Hydraulic cylinders bend the flooded tail of an underwater drone. This part ties one cylinder's eye to the side of a tail link.

Take the eye's pin as origin: the pin is upright along z, x points towards the cylinder, and the link lies towards -y.

- The eye is 12 mm wide and 16 mm in diameter, on an 8 mm stainless pin.
- The link has a pocket for this part: floor at y = -28, 2 mm deep, from x = -50 to -18 and 38 mm high. Two M6 threads lie at x = -43 and -25, z = 0.
- The cylinder pulls with 1,410 N and pushes with 1,885 N along x, reversing all day. It swings by up to 28°.
- The pin must turn in the eye, not in this part.
- Sea water; the link carries a zinc anode. A tool reaches the screws from +y.
- 50 a year.

The force acts 28 mm above the link, so this is a lever on a short foot. 6061-T6, milled from plate and anodised, is light, and in contact with an aluminium link it makes no galvanic pair. The stainless pin and screws do make one, which the link's zinc keeps in check through the screws. Anodising insulates, so the seats under the screw heads are scraped bare, and a meter must show contact between this part and the link.

The foot fills the pocket, 32 mm long, and the pocket's ends take the thrust. The screws then only hold it down. The tilt is worst when the cylinder has swung 28° towards the link and pushes, for it then also lifts the pin, 50 mm ahead of the foot's heel. 1,885 N x (28 mm x cos 28° + 50 mm x sin 28°) = 91 N m loads the farther screw with about 3.4 kN, some 168 MPa in an M6. Tightened to 6 N m, each screw clamps with about 5 kN, more than it has to carry.

A sloping arm runs to a fork 30 mm wide, with a 12.2 mm slot. Each cheek is 8.9 mm thick, so the pin bears with 13 MPa. The slot's floor lies 11 mm behind the pin, 3 mm clear of the eye. The screw heads sit on 8 mm of foot, in 11 mm counterbores that are open towards +y. These thin the arm, yet it sees only about 22 MPa there, with the swing counted.

A threaded hole in one cheek takes an M4 set screw that stops the pin turning.

The model, in build123d:

```python
"""Cylinder bracket."""

from build123d import *

CLEAR = {3: 3.4, 4: 4.5, 5: 5.5, 6: 6.6, 10: 11}
LINK_T = 24
ARM = 38
EYE_D = 8
CLEVIS_W = 30
CLEVIS_R = 9
CLEVIS_GAP = 12.2
FOOT_AT, FOOT_L, FOOT_SCREWS, FOOT_T, SEAT_DEPTH, COUNTERBORE_D = 34, 32, 9, 8, 2, 11
LOCK_Z, LOCK_L = 10.5, 5  # a set screw keeps each clevis pin from turning in its fork
FORE = (1, 0, 0)
PORT = (0, 1, 0)
UP = (0, 0, 1)
CUT = Mode.SUBTRACT


def facing(x, y, z, way=UP):
    """A place on a face; way points out of the material."""
    return Plane((x, y, z), x_dir=PORT if way[0] else FORE, z_dir=way).location


def block(x0, x1, y0, y1, z0, z1):
    (x0, x1), (y0, y1), (z0, z1) = sorted((x0, x1)), sorted((y0, y1)), sorted((z0, z1))
    return Solid.make_box(x1 - x0, y1 - y0, z1 - z0, Plane((x0, y0, z0)))


def half_section(points):
    """The face that a turned piece is revolved from: (radius, z) round its outline."""
    return Face(Wire.make_polygon([(r, 0, z) for r, z in points]))


def sink(places, outline):
    """Cuts a stepped hole at each place: (radius, depth) from its mouth down."""
    tool = Solid.revolve(half_section([(0, -outline[0][1]), *((r, -depth) for r, depth in outline)] + [(0, -outline[-1][1])] * (outline[-1][0] > 0)), 360, Axis.Z)
    with Locations(*places):
        add(tool, rotation=(0, 0, 50), mode=CUT)


def holes(places, d, depth, above=0):
    sink(places, [(d / 2, -above), (d / 2, depth)])


def rounded(points):
    """A flat outline through (x, y) or (x, y, corner radius)."""
    face = Face(Wire.make_polygon([p[:2] for p in points]))
    face = face if face.normal_at().Z > 0 else -face
    for x, y, r in (p for p in points if len(p) > 2):
        face = face.fillet_2d(r, [face.vertices().sort_by_distance((x, y, 0))[0]])
    return face


LOCK = facing(0, EYE_D / 2 - 0.02 + LOCK_L, LOCK_Z, PORT)
FOOT_Y = LINK_T / 2 - SEAT_DEPTH - ARM
FOOT_HOLES = [facing(-FOOT_AT + s * FOOT_SCREWS, FOOT_Y + FOOT_T, 0, PORT) for s in (-1, 1)]


def bracket_outline():
    """Round its pin; the foot lies toward -x on the link's side."""
    heel, toe = -FOOT_AT - FOOT_L / 2, -FOOT_AT + FOOT_L / 2
    return rounded([(heel, FOOT_Y), (toe, FOOT_Y), (toe, FOOT_Y + 5.5, 5.5), (CLEVIS_R, -CLEVIS_R, 8), (CLEVIS_R, CLEVIS_R, 8), (-CLEVIS_R, CLEVIS_R, 8), (heel, FOOT_Y + 12, 4)])


CLEVIS_THROAT = -11

with BuildPart() as bracket:
    extrude(bracket_outline(), CLEVIS_W / 2, both=True)
    add(block(CLEVIS_THROAT, 2 * CLEVIS_R, FOOT_Y, 2 * CLEVIS_R, -CLEVIS_GAP / 2, CLEVIS_GAP / 2), mode=CUT)
    holes([facing(0, 0, CLEVIS_W / 2)], EYE_D, CLEVIS_W)
    holes([LOCK], 4, LOCK_L + 2, above=1)
    sink(FOOT_HOLES, [(COUNTERBORE_D / 2, -30), (COUNTERBORE_D / 2, 0), (CLEAR[6] / 2, 0), (CLEAR[6] / 2, FOOT_T)])

result = bracket.part
```
